Oil is drained and sampled low at the rear of a transformer tank, but cooling fins overhang that place. This part leads the oil out to a valve that a fitter can reach.

Take the inner face of the tank's rear plate as datum. The plate is 8 mm thick and has a 34 mm hole, whose axis is 22 mm above the tank's floor. The lowest rods under the fins are 42 mm above the axis, and the outermost rods end 416 mm from the datum; the valve and its plug must stay inside that line. The valve has a G1 socket that takes 16 mm of thread, and a 25 mm bore. From socket mouth to plug end it measures 96 mm.

Inside is mineral oil at up to 100 °C and about 42 kPa; outside is weather. The joint to the tank must be oil-tight. We need 200 a year.

A straight run from plate to valve needs only a length of tube. S235 welds to the tank plate, and tube of 33.7 × 3.2 mm is close to the size of a G1 thread. It is sawn, threaded on the lathe and painted with the tank, with its thread masked.

The pipe is 330 mm long and starts flush with the plate's inner face. With 16 mm screwed in, the valve begins at 314 mm and its plug ends at 410 mm, which is 6 mm inside the rods. A shorter pipe would hide the valve further under the fins.

The bore is 33.7 − 2 × 3.2 = 27.3 mm, wider than the valve's 25 mm, so the pipe doesn't throttle it. The root of a G1 thread is 30.3 mm across, which leaves 1.5 mm of wall; a 2 mm tube would keep only 0.3 mm.

The last 25 mm are turned to 33.25 mm for the thread.

The part in OpenSCAD (millimetres):

```openscad
// Drain pipe.

$fn = 180;

PIPE_D = 33.7;
PIPE_T = 3.2;
PIPE_L = 330;
// ISO 228 G1
G1_D = 33.25;
G1_PITCH = 2.309;
G1_L = 16;

bore = PIPE_D / 2 - PIPE_T;
crest = G1_D / 2;
shoulder = PIPE_L - G1_L - 4 * G1_PITCH;

// The section (radius, height) is round about Z.
module pipe() {
    rotate_extrude()
        polygon([
            [bore, 0],
            [PIPE_D / 2, 0],
            [PIPE_D / 2, shoulder - 1],
            [crest, shoulder],
            [crest, PIPE_L - 1.5],
            [crest - 1.5, PIPE_L],
            [bore, PIPE_L]
        ]);
}

pipe();
```
